This rotating cylinder holds a tune and plucks it on a steel comb.

- Comb: 18 teeth, each 0.5 mm wide, 0.9 mm apart, the first 0.75 mm from the shell's drive end. Their tips end 6.6 mm to the side of the drum's axis, with undersides 1.55 to 1.95 mm above it. Seen from the drive end, with the comb on the right, the drum turns counter-clockwise, so its pins lift the tips from below.
- Each pluck overlaps the tip by 0.1 to 0.3 mm and takes up to 0.4 N.
- Tune: 32 beats a turn, in four bars of seven beats and a rest; 65 plucks, up to three at once, by the tune table.
- Plastic caps plug both ends by 3 mm, with spigots of 11.89 mm (drive end) and 11.49 mm. The first has a flat 5.5 mm from its axis and transmits 8 N mm. Their flanges stand 16.8 mm apart.
- Life: 10,000 tunes indoors.
- 500,000 a year, all with the same tune.

With one fixed tune, shell and pins can be moulded together. Steel resists the rubbing of the comb, so the piece is metal injection moulded in C45.

The shell is 13 mm across with walls of 0.6 and 0.8 mm. Pins 0.55 mm high end on a 14.1 mm circle and overlap the tips by 0.17 mm or more. They taper from 0.8 mm at the foot to 0.35 mm, so that the mould can release them.

Each bar fills a quarter of the drum and has its own mould slide, and the slides part in the rests. The outermost pins stand 33.75° from the slide's pull, too much for sides that slope by 22.2°. So every pin leans toward its slide by 0.4 of its angle, and at most 20.25° remains.

The bores, 11.8 and 11.4 mm, give each cap a 0.09 mm press. A raised flat inside takes the drive. It does not keep the smaller cap out of the larger bore: 11.4 mm remain across the flat, which gives that cap the same 0.09 mm press as its own bore. But the larger cap is 0.49 mm too big for the smaller bore. So the drive cap must go in first, and a shell held the wrong way round then shows at once.

CAD program (FreeCAD, mm):

```python
"""Drum shell. The drive end lies on z = 0, with the shell below. Each bar of the tune fills one quarter."""

from math import radians, tan
import FreeCAD as App
import Part
from FreeCAD import Vector

DRAFT = 1
DRUM_D = 13
DRUM_Y = 6.4
DRUM_L = 16.8
BORE_D, END_BORE_D, BORE_CHAMFER = 11.8, 11.4, 0.15  # the drive cap fits its own end only
SPIGOT_L = 3
KEY_FLAT = 0.4
PEG_H, PEG_FOOT_D, PEG_TIP_D = 0.55, 0.8, 0.35  # the steel shell is moulded with its pins, not pressed from strip and curled
PEG_LEAN = 0.4  # a pin turns so much of the way toward its slide of the mould
TOOTH_PITCH = 0.9
COMB_Y = 6.9
SLOT_W = 0.4  # between the comb's teeth
SEMITONES = [0, 2, 4, 5, 7, 9, 10, 12, 14, 16, 17, 19, 19, 21, 21, 22, 24, 24]  # of each tooth above A4; notes that repeat have two teeth
TUNE = [  # the teeth that each beat plucks; there is no damper film, so a low tooth has three beats or more to die away
    [(3, 10, 16), (7, 13), (5, 14), (3,), (0, 9, 15), (4, 11), (2, 6, 12)],
    [(3, 5, 10), (7, 11), (13,), (1, 8, 15), (0, 5, 16), (7, 17), (14, 16)],
    [(3, 10, 17), (7, 13), (5, 14), (3,), (0, 9, 15), (4, 11), (2, 6, 12)],
    [(3, 5, 10), (1, 8, 13), (0, 9, 16), (2, 6, 17), (3, 5, 10), (7,), (0,)],
]
BEAT = 360 / 32
TOOTH_W = TOOTH_PITCH - SLOT_W
TRACKS = [COMB_Y + TOOTH_W / 2 + i * TOOTH_PITCH for i in range(len(SEMITONES))]


def lean(height):
    return height * tan(radians(DRAFT))


def face(profile, y=0):
    """A face parallel to the XZ plane through (x, z) points"""
    points = [Vector(x, y, z) for x, z in profile]
    return Part.Face(Part.makePolygon(points + points[:1]))


def turned(profile):
    """A solid of revolution about z through (radius, z) points."""
    return face(profile).revolve(Vector(0, 0, 0), Vector(0, 0, 1), 360)


def key_flat():
    """The flat in the drum's bore by which the drive cap turns it"""
    x, length = BORE_D / 2 - KEY_FLAT, DRUM_L - SPIGOT_L
    profile = [(x, 0), (x - lean(length), -length), (DRUM_D / 2, -length), (DRUM_D / 2, 0)]
    block = face(profile, -DRUM_D / 2).extrude(Vector(0, DRUM_D, 0))
    return block.common(Part.makeCylinder((BORE_D + DRUM_D) / 4, length, Vector(0, 0, -length)))


def turn(angle):
    return App.Placement(Vector(0, 0, 0), App.Rotation(Vector(0, 0, 1), angle))


r, bore, end_bore, c = DRUM_D / 2, BORE_D / 2, END_BORE_D / 2, BORE_CHAMFER
taper, sunk, over = (PEG_FOOT_D - PEG_TIP_D) / PEG_H / 2, 0.2, 0.1
pegs = []
for bar, beats in enumerate(TUNE):
    for beat, chord in enumerate(beats, -3):
        for tooth in chord:
            peg = Part.makeCone(PEG_FOOT_D / 2 + taper * sunk, PEG_TIP_D / 2 - taper * over, sunk + PEG_H + over,
                                Vector(-sunk - PEG_H, 0, 0), Vector(1, 0, 0))
            tip = App.Placement(Vector(r + PEG_H, 0, DRUM_Y - TRACKS[tooth]), App.Rotation())
            peg.Placement = turn(-90 * bar - BEAT * beat) * tip * turn(PEG_LEAN * BEAT * beat)
            pegs.append(peg)

shell = turned([(bore + c, 0), (bore, -2 * c), (bore, -SPIGOT_L), (end_bore, SPIGOT_L - DRUM_L), (end_bore, 2 * c - DRUM_L), (end_bore + c, -DRUM_L),
                (r, -DRUM_L), (r, 0)])
shell = shell.fuse(key_flat()).removeSplitter()

# all tips lie on one circle, however a pin leans
envelope = Part.makeCylinder(r + PEG_H, 3 * DRUM_L, Vector(0, 0, -1.5 * DRUM_L))
envelope.Placement = turn(45)  # the seam runs between two bars, clear of the pins

result = shell.fuse(pegs).common(envelope)
Part.show(result)
```
